- Job: turn one dial's motion into the same change at four magnetic armatures in a circuit breaker.
- Datum: middle of the breaker; x across, y up, z forward from its back.
- Dial: axis x 109.5, y −97. Its 4 mm crank pin, on a 7 mm radius, points to +y at mid setting and must be stopped at 60 degrees either way. The pin reaches down to z 101.6.
- Armatures: each has a 2 mm thick finger with a rounded end, 45 mm from its pivot, reaching z 92. At mid setting the contact edges are at y −110.2, x −91.5, −21.5, 48.5 and 118.5. They must move 5 degrees either way.
- Each finger presses toward −y with up to about 9 N.
- A tray, 243 x 33.4 mm about x 13, y −102 with its floor at z 101.3, guides the bar along x; the dial's disc runs at z 103.8. Windows in the floor, 30.2 mm wide about each contact edge and from y −118.5 to −104, open the way to the fingers.
- A test button's 10.6 mm spring passes through at x −45, y −97. When pressed, the button's 15 mm collar stops on the bar at z 103.8.
- Warm, indoors; 10,000 a year.

Five degrees at 45 mm is 3.9 mm of finger travel. The crank gives 7 x sin 60° = 6.06 mm of slide each way, so the ramps stand at 33 degrees: 6.06 x tan 33° = 3.9 mm. All four are on one moulding, so they shift together.

I choose glass-filled PBT for its stiffness when warm, injection moulded and parted at the flat face. The plate is 230 x 33 x 2.5 mm, which leaves more than the 6.06 mm of travel at each end of the tray. The ramps hang 14.3 mm below it and overlap the finger ends by about 5 mm.

The pin's slot runs across the slide, 4.2 mm wide. Its inner end is placed where the pin arrives at 60 degrees, so the slot is also the dial's stop and no extra lugs are needed. A second slot, 11.6 mm wide and lengthened by the full slide, clears the button's spring by 0.5 mm at both ends of travel.

The part in build123d (millimetres):

```python
"""Adjusting bar. Its four ramps are the back stops of the armatures, and so set their air gaps.

x and y are the breaker's; z 0 is the tray's floor, 101.3 forward of the breaker's back.
"""

from math import cos, radians, sin, tan
from build123d import *

def turned(point, angle):
    return Vector(point).rotate(Axis.Z, angle)


def polar(radius, angle):
    return turned((radius, 0), angle)


PITCH = 70
POLES = [PITCH * (k - 1.5) for k in range(4)]
DRAFT, SKIN, PLAY = 0.5, 2.5, 0.2
DECK = 104
DIAL = (109.5, -97)
BUTTON = (-45, DIAL[1])  # the test button's axis
SHEET = 2
ARMATURE = Vector(-106, 44)
AIR_GAP = 12
ARMATURE_X = 15.5
FINGER_TOP = 45
FINGER_ANGLE = 79.5
CRANK = 7
CRANK_PIN = 4
DIAL_SWING = 60
RAMP = 33
SLIDE = CRANK * sin(radians(DIAL_SWING))
BAR_X, BAR_U, BAR_FLOOR = (-102, 128), (-118.5, -85.5), DECK - SKIN - PLAY
RAMP_X, RAMP_HALF = [x + ARMATURE_X - SHEET for x in POLES], SLIDE + 2.5
CUT = Mode.SUBTRACT


def span(size, inset=0):
    low, high = sorted(size) if isinstance(size, tuple) else (-size, size)
    return low + inset, high - inset


def patch(xs, ys, mode=Mode.ADD, at=(0,)):
    (x0, x1), (y0, y1) = span(xs), span(ys)
    with Locations(*[(x + x0, y0) for x in at]):
        Rectangle(x1 - x0, y1 - y0, align=Align.MIN, mode=mode)


def outline(*corners, r=0):
    with BuildSketch(mode=Mode.PRIVATE) as shape:
        Polygon(*map(Vector, corners), align=None)
        if r:
            fillet(shape.vertices(), r)
    add(shape.sketch)


def block(xs, us, d0, d1, mode=Mode.ADD, at=(0,)):
    with BuildSketch(mode=Mode.PRIVATE) as plan:
        patch(xs, us, at=at)
    drafted(plan, d0, d1, mode)


def drafted(plan, d0, d1, mode=Mode.ADD, plane=Plane.XY, draft=DRAFT):
    """Pads or pockets that narrow by the draft from d0 to d1."""
    pads = [Solid.extrude_taper(face, (0, 0, abs(d1 - d0)), draft) for face in plan.sketch.faces()]
    add([plane.offset(d0) * (pad if d1 > d0 else pad.mirror(Plane.XY)) for pad in pads], mode=mode)


u, half = (ARMATURE + polar(FINGER_TOP, FINGER_ANGLE + AIR_GAP)).X - 3, RAMP_HALF
rise = half * tan(radians(RAMP))
with BuildPart() as bar:
    block(BAR_X, BAR_U, SKIN, 0)
    with BuildSketch(mode=Mode.PRIVATE) as ramps:
        for x in RAMP_X:
            outline((x - half, u + rise), (x - half, u + rise - 3), (x + half - 1, u - rise - 2.4), (x + half, u - rise - 2.4), (x + half, u - rise))
    drafted(ramps, 0, ARMATURE.Y + FINGER_TOP - 2 - BAR_FLOOR)
    with BuildSketch():
        with Locations((DIAL[0], DIAL[1] + CRANK * cos(radians(DIAL_SWING)) + 2.1)):  # the slot's end stops the dial at 60 degrees either way
            SlotCenterToCenter(4, CRANK_PIN + PLAY, rotation=90)
        with Locations(BUTTON):
            SlotCenterToCenter(2 * SLIDE, 11.6)
    extrude(amount=SKIN, mode=CUT)

result = bar.part
```
